- Seals a pool cleaner's float tank from below, and supports the float in the body.
- Tank: ABS, rim at w = 64, 56 wide from u = 140 to 208, corner radius 6, walls 2.5 (2 at the u = 140 end). Here u runs up the body's barrel and w square to it.
- It must stay watertight at 3 m depth, 0.03 MPa over a 51 × 63 opening.
- Support: a round barrel below, about 54 across, axis at w = 30.
- The barrel lies in a trough 73 wide inside at w = 61, with 1° of draft. Cross frames about 1.5 thick stand in it at u = 124 and 168.
- The float drops in from above by hand and must not shift along or across.
- Lift is 1.4 N; other parts hold the float down.
- 30,000 a year, in chlorinated water.

A gasket and screws could leak after years under water, so the lid is welded ultrasonically, and it is ABS like the tank. A ridge 0.4 high runs round the rim's middle and melts to make the seam. Inside it, a tongue 2 high finds the tank's walls before the weld starts. The ridge comes to a point, 90° at the tip and 0.8 wide at the foot, so that it starts to melt at once and evenly all round. A square ridge 0.4 wide would give as much melt, 0.16 mm² in section, but its flat top melts late and unevenly and may leave a leak.

The plate is 2.5 thick: 0.38 × 0.03 × 51² / 2.5² = 4.7 MPa at full depth.

Two legs at u = 126 and 166 drop just inside the cross frames, which stops the float from sliding along the barrel. They span the trough with 0.3 a side, and their lower edges are hollowed to stand on the barrel. Chamfered corners of 3 lead them in. The plate starts at u = 119 so that it can carry the first leg.

It is injection moulded in two plates, with both legs in the core half.

The model, in build123d:

```python
"""Float lid."""

from math import radians, tan
from build123d import *

AXIS_W = 30  # w of the barrel's axis; a pipe runs inside the barrel, on the same axis
WALL, RIB_T = 2.5, 1.5
DRAFT, RIB_DRAFT = 1, 0.7
PLAY = 0.3
FIT = 0.1
BARREL_BORE, BEARING_U = 48.4, 140  # the barrel's narrowest place is the outer pipe's lower bearing
CORE_DRAFT = 0.55
TIP_X = 101
CHANNEL_X = 39
CRADLES = (85, 124, 168)
FLOAT_X = 28
FLOAT_U0 = 42
FLOAT_U1 = 208
FLOAT_W = 64
TANK_U = 140
FLOAT_WALL = 2.5
FLOAT_CORNER = 6
WELD_RIDGE, WELD_TONGUE = 0.4, 2  # heights; the ridge's foot is twice as wide as it is high
LEG_W, LEG_T, LEG_OFFSET, LEG_LEAD = 44, 1.2, 2, 3  # its legs drop in between two cradles and the trough's walls
FLOAT_LEGS = (CRADLES[1] + LEG_OFFSET, CRADLES[2] - LEG_OFFSET)


def lean(depth, angle=DRAFT):
    return depth * tan(radians(angle))


def pair(x, y):
    return [(x, y), (-x, y)]


def both_sides(half):
    return [*half, *((-x, y) for x, y in reversed(half))]


def across(u):
    """A plane square to the pipe: x across, y along w, its normal down the pipe."""
    return Plane(origin=(0, u, 0), x_dir=(1, 0, 0), z_dir=(0, -1, 0))


def outline(points, plane=Plane.XY):
    """A polygon that faces along the plane's normal."""
    twice_area = sum(x0 * y1 - x1 * y0 for (x0, y0), (x1, y1) in zip(points, [*points[1:], points[0]]))
    with BuildSketch(plane) as sketch:
        with BuildLine():
            Polyline(*(points if twice_area > 0 else points[::-1]), close=True)
        make_face()
    return sketch.sketch


def corners_near(sketch, points):
    return [sketch.vertices().sort_by_distance((*point, 0))[0] for point in points]


def rib(section, u, root, tip, t=RIB_T):
    """A cross rib at u, from a section drawn in x and w. It thins from w = root to t at w = tip."""
    half = t / 2 + lean(abs(tip - root), RIB_DRAFT)
    with BuildPart() as blade:
        extrude(across(u) * section, amount=half + 1, both=True)
        wedge = outline([(u - half, root), (u + half, root), (u + t / 2, tip), (u - t / 2, tip)], Plane.YZ)
        extrude(wedge, amount=TIP_X, both=True, mode=Mode.INTERSECT)
    return blade.part


def saddle(half, root, tip, r):
    """A plate with a seat of radius r about the pipe's axis."""
    with BuildSketch() as plate:
        add(outline(both_sides([(half, root), (half - lean(abs(tip - root)), tip)])))
        with Locations((0, AXIS_W)):
            Circle(r, mode=Mode.SUBTRACT)
    return plate.sketch


def barrel_bore(u):
    return BARREL_BORE / 2 + lean(abs(u - BEARING_U), CORE_DRAFT)


def barrel_r(u):
    return barrel_bore(u) + WALL


def float_plan(inset, start=FLOAT_U0, end=FLOAT_U1):
    with BuildSketch() as plan:
        with Locations((0, (start + end) / 2)):
            RectangleRounded(2 * (FLOAT_X - inset), end - start - 2 * inset, FLOAT_CORNER - inset)
    return plan.sketch


top = FLOAT_W - WELD_RIDGE
under, root = top - FLOAT_WALL, top - FLOAT_WALL / 2
with BuildPart() as lid:
    extrude(Plane.XY.offset(under) * float_plan(0, FLOAT_LEGS[0] - FLOAT_CORNER - 1), amount=FLOAT_WALL)
    # a tongue locates the tank
    with BuildSketch(Plane.XY.offset(top)):
        add(float_plan(FLOAT_WALL + FIT, TANK_U))
        add(float_plan(FLOAT_WALL + FIT + LEG_T, TANK_U), mode=Mode.SUBTRACT)
    extrude(amount=WELD_TONGUE)
    # the ridge round it melts in the ultrasonic weld, but stands as moulded in the assembly; its 45 degree slopes start inside the plate
    path = (Plane.XY.offset(top) * float_plan(FLOAT_WALL / 2, TANK_U)).wires()[0]
    ridge = [(-WELD_RIDGE, -2 * WELD_RIDGE), (WELD_RIDGE, 0), (-WELD_RIDGE, 2 * WELD_RIDGE)]
    sweep(outline(ridge, Plane(origin=path @ 0, x_dir=(0, 0, 1), z_dir=path % 0)), path)
    # two legs stand on the barrel, and reach across the trough
    for u in FLOAT_LEGS:
        with BuildSketch(mode=Mode.PRIVATE) as leg:
            add(saddle(CHANNEL_X - WALL - PLAY, root, LEG_W, barrel_r(u) + FIT))
            chamfer(corners_near(leg, pair(CHANNEL_X, LEG_W)), LEG_LEAD)
        add(rib(leg.sketch, u, root, LEG_W - 1, LEG_T))

result = lid.part
```
